This arm carries one gearmotor of a tracked robot and ties it to the frame. It slopes 23 degrees, down to the rear, and its underside lies 68 mm from the sprocket's axis. Measure along it from the point square above that axis, rearward positive.

Welded below are the motor plate, from -114 to 68 mm, and a 30 mm square post centred at 84. On top is a round seat at 42. A hanger plate joins the outboard side around -157. A truly vertical tube, 16 mm in diameter, passes through the arm and crosses its centreline at 140.

The sprocket's pull twists the arm with 170 N m; bumps and drive torque bend it with up to 165 N m. A frame rail stands 17 mm outboard of the arm's centreline. Make 40 a year, for outdoor use.

Twist is what rules out an open channel, so I use closed tube: 40 mm high, 30 wide, 2 mm wall, S355, sawn and drilled. Shear from the twist is 170,000 / (2 × 28 × 38 × 2) = 40 MPa, and bending gives about 60 MPa. The 30 mm width leaves 2 mm beside the rail.

The arm runs from -215 to 172 mm on its centreline, which covers the hanger in front and the vertical tube behind. The nose is mitred at 45 degrees and the rear end is square.

The vertical tube leans 23 degrees to the arm, so its holes are offset: 131.7 mm in the top wall, 147.8 in the bottom. Each must be at least 16 / cos 23° + 2 × tan 23° = 18.2 mm, and I drill 18.5. Behind the lower hole 15 mm of wall remains. The same piece fits both sides.

The model, in build123d:

```python
"""Motor arm."""

import math
from build123d import *

ARM_TUBE = (30, 40, 2, 3)
DRIVE_Y = 449
STAY_Y = 612
STAY_HOLE_D = 18.5
DRIVE_TILT = 23
CASE_TOP = 50
LID_T = 10
MOTOR_PLATE_T = 8
ARM_Y = (-215, 172)
ARM_MITRE = 45
ARM_UNDER = CASE_TOP + LID_T + MOTOR_PLATE_T
sin, cos, tan = (lambda a, f=f: f(math.radians(a)) for f in (math.sin, math.cos, math.tan))
BASE = (Align.CENTER, Align.CENTER, Align.MIN)
TOP = (Align.CENTER, Align.CENTER, Align.MAX)


def tube(section, start, end, start_cut=0, end_cut=0):
    """A sawn length along x; the cuts lean by their angles with z."""
    width, height, wall, radius = section
    with BuildPart() as part:
        with BuildSketch(Plane.YZ.offset(start - height)):
            RectangleRounded(width, height, radius)
            RectangleRounded(width - 2 * wall, height - 2 * wall, radius - wall, mode=Mode.SUBTRACT)
        extrude(amount=end - start + 2 * height)
        split(bisect_by=Plane((start, 0, 0), z_dir=(cos(start_cut), 0, -sin(start_cut))), keep=Keep.TOP)
        split(bisect_by=Plane((end, 0, 0), z_dir=(cos(end_cut), 0, -sin(end_cut))), keep=Keep.BOTTOM)
    return part.part


ARM_TOP = ARM_UNDER + ARM_TUBE[1]
STAY_HOLES = [(STAY_Y - DRIVE_Y - z * sin(DRIVE_TILT)) / cos(DRIVE_TILT) for z in (ARM_TOP - ARM_TUBE[2] / 2, ARM_UNDER + ARM_TUBE[2] / 2)]
blank = tube(ARM_TUBE, *ARM_Y, ARM_MITRE)
across = ()
upright = [(STAY_HOLES[0], STAY_HOLE_D)]
under = [(STAY_HOLES[1], STAY_HOLE_D)]
y = 0

with BuildPart() as part:
    add(blank)
    for x, z, d in across:
        with Locations((x, 0, z)):
            Cylinder(d / 2, 100, rotation=(90, 0, 0), mode=Mode.SUBTRACT)
    for holes, align in ((upright, BASE), (under, TOP)):
        for x, d in holes:
            with Locations((x, y, 0)):
                Cylinder(d / 2, 50, align=align, mode=Mode.SUBTRACT)

result = part.part
```
